Four motor leads pass through the middle of a robot's forearm joint, inside a hollow drive that spins at up to 1,430 rpm. We need a guard between the two that turns with the forearm, ±153°.

Datum is the front face of the forearm's end web; distances run backward from it. The web is aluminium, 12 mm thick, with a 27 H7 hole on the axis and a flat spot face 36 mm across around it. The spinning parts have a bore of 29 mm and lie between 14 and 90 mm. The mouth of a fixed cable gland is at 115 mm, and the guard must not touch it.

The leads are two of 6 mm and two of 8 mm, together 20 mm across. They are drawn through from one end during assembly, and twist in service. The place is dry and closed. No load beyond the leads' rubbing. 300 robots a year, one guard in each.

The space is a narrow ring: 20 mm of leads inside, 29 mm of spinning bore outside. A tube of 23 mm bore and 26.6 mm outside leaves the leads 1.5 mm all round and stays 1.2 mm off the moving parts. Its wall is 1.8 mm, enough for a guard that carries only the leads.

It reaches 112 mm back. That covers the spinning parts with 22 mm to spare and ends 3 mm short of the gland.

It can be held only at the web. There the outside grows to 27.06 mm over 12 mm of length, a press fit in the 27 H7 hole. A collar of 34 × 3 mm lands on the spot face and sets the depth. The rest of the tube is thinner than the hole, so it slides in freely until the neck bites.

Both ends of the bore are chamfered 0.5 mm, to spare the leads. The piece is turned from 6061-T6 tube, with nothing to mill or drill.

The model, in FreeCAD:

```python
"""Roll sleeve."""

import FreeCAD as App
import Part
from FreeCAD import Vector

LEAD_IN = 0.5
TUBE_WEB = 12
SLEEVE_D, SLEEVE_BORE, SLEEVE_L = 27, 23, 112


def turned(profile):
    """A profile of (radius, height) revolved about the z axis."""
    points = [Vector(r, 0, z) for r, z in profile]
    face = Part.Face(Part.makePolygon(points + points[:1]))
    return face.revolve(Vector(0, 0, 0), Vector(0, 0, 1), 360)


def bored(bore, z0, z1):
    """The bore that closes a profile, from z1 back to z0, with a lead-in at both ends."""
    return [(bore / 2 + LEAD_IN, z1), (bore / 2, z1 - LEAD_IN), (bore / 2, z0 + LEAD_IN), (bore / 2 + LEAD_IN, z0)]


def roll_sleeve_profile():
    """Its neck is 0.06 tight in the forearm tube."""
    r = SLEEVE_D / 2
    return [(r - 0.2, -SLEEVE_L), (r - 0.2, -TUBE_WEB - 1), (r + 0.03, -TUBE_WEB), (r + 0.03, 0), (17, 0), (17, 3), *bored(SLEEVE_BORE, -SLEEVE_L, 3)]


result = turned(roll_sleeve_profile())
Part.show(result)
```
